- This hollow pin hands coolant from a lathe turret's disc to the tool holder on it.
- Seat in the disc: a flat-bottomed hole, 14 mm across and 4 deep, 25 from the station's axis. A 5.5 mm drilling enters its floor at 45°, 1.5 off centre.
- Above the disc's face it must offer the VDI 30 size: 14 across, 3 high. Holders are set down over it by hand, again and again.
- Coolant: water-based, up to 20 bar. The pin must stay in place with no holder on it.
- Each turret has 16 stations, and 200 turrets are built a year: 3,200 pins.

The pin stands in coolant all its life, so it is of stainless steel. Grade 303 cuts freely, which suits a small turned part needed 3,200 times a year.

The lower part is 14.04 mm across and is pressed into the 14 mm seat, so it needs neither thread nor screw. Coolant under the foot can push with 2 N/mm² × π/4 × (14² − 8²) = 207 N, and the press fit has to hold that.

Above the face the pin drops to 13.9, so that holders slip over it, and a 0.5 chamfer leads them on. The foot has a 0.4 chamfer to start it in its seat.

The bore is 8 across, with 50 mm² against the drilling's 24, so the pin does not throttle the flow. It also leaves the off-centre drilling largely uncovered, and a wall of 3.

The part in OpenSCAD (millimetres):

```openscad
// Coolant pin.

$fn = 96;

PRESS = 0.02;
FEED_D = 14;
FEED_H = 3;
FEED_DEEP = 4;
FEED_BORE = 8;

seat = FEED_D + 2 * PRESS;
head = FEED_D - 0.1;
seat_chamfer = 0.4;
head_chamfer = 0.5;

module pin() {
    rotate_extrude()
        polygon([
            [FEED_BORE / 2, -FEED_DEEP],
            [seat / 2 - seat_chamfer, -FEED_DEEP],
            [seat / 2, -FEED_DEEP + seat_chamfer],
            [seat / 2, -0.5],
            [head / 2, 0],
            [head / 2, FEED_H - head_chamfer],
            [head / 2 - head_chamfer, FEED_H],
            [FEED_BORE / 2, FEED_H]
        ]);
}

pin();
```
